In the elbow and wrist of a small robot arm, each ball bearing (8 mm bore, 3.5 mm wide, inner ring's face out to 9.5 mm diameter) has to run on a 5.98 mm shaft that is pushed in last. This part fills the gap between bearing and shaft and also keeps the bearing off the neighbouring cheek, whose face lies 1.7 mm from the bearing's outer face and wants 0.1 mm of play. It must stay in the bearing when the shaft is out, carries up to 180 N across the shaft, and is needed four times in each arm, 1,200 a year.

One turned piece can be sleeve and spacer together, so no loose washer has to be held in a narrow gap while the shaft goes in. The sleeve is 7.98 mm outside and 3.5 mm long, as wide as the bearing, and is bonded into the inner ring; the 0.02 mm difference leaves room for the adhesive. A press fit could close the reamed bore, as the wall is only 1 mm.

The collar is 1.6 mm thick, the 1.7 mm gap less 0.1 mm of play. At 9.2 mm diameter it touches only the inner ring and cannot rub on the shield.

The bore is 6.00 mm over the 4.5 mm between its chamfers, so 180 N presses with 180 / (6 × 4.5) = 7 MPa. Brass turns and reams quickly from bar at this number and slides on stainless steel without seizing. Chamfers of 0.3 mm lead in the shaft and the bearing.

CAD program (build123d, mm):

```python
"""Axle bush."""

from build123d import *

SLIP = 0.02
END_PLAY = 0.1
CHAMFER = 0.3
SHEET = 2.5
UPPER_W = 40
FORE_W = 30
PIN_D = 6
AXLE_BEARING = (8, 12, 3.5, 13.6, 0.8)  # MF128 at elbow and wrist
AXLE_BORE, AXLE_W, AXLE_LIP = AXLE_BEARING[0], AXLE_BEARING[2], AXLE_BEARING[4]
BUSH_COLLAR_D = 9.2
UPPER_IN = UPPER_W / 2 - SHEET
BUSH_COLLAR = UPPER_IN - FORE_W / 2 - AXLE_LIP - END_PLAY


def half_section(*points):
    """Sketch of (radius, z) points, to revolve about Z."""
    with BuildSketch(Plane.XZ) as sketch:
        with BuildLine():
            Polyline(*points, close=True)
        make_face()
    return sketch.sketch


length = AXLE_W

r, collar, bore, c = (AXLE_BORE - SLIP) / 2, BUSH_COLLAR_D / 2, PIN_D / 2, CHAMFER
with BuildPart() as part:
    revolve(half_section((bore, c - length), (bore + c, -length), (r - c, -length), (r, c - length), (r, 0), (collar, 0), (collar, BUSH_COLLAR - c),
                         (collar - c, BUSH_COLLAR), (bore + c, BUSH_COLLAR), (bore, BUSH_COLLAR - c)), Axis.Z)

result = part.part
```
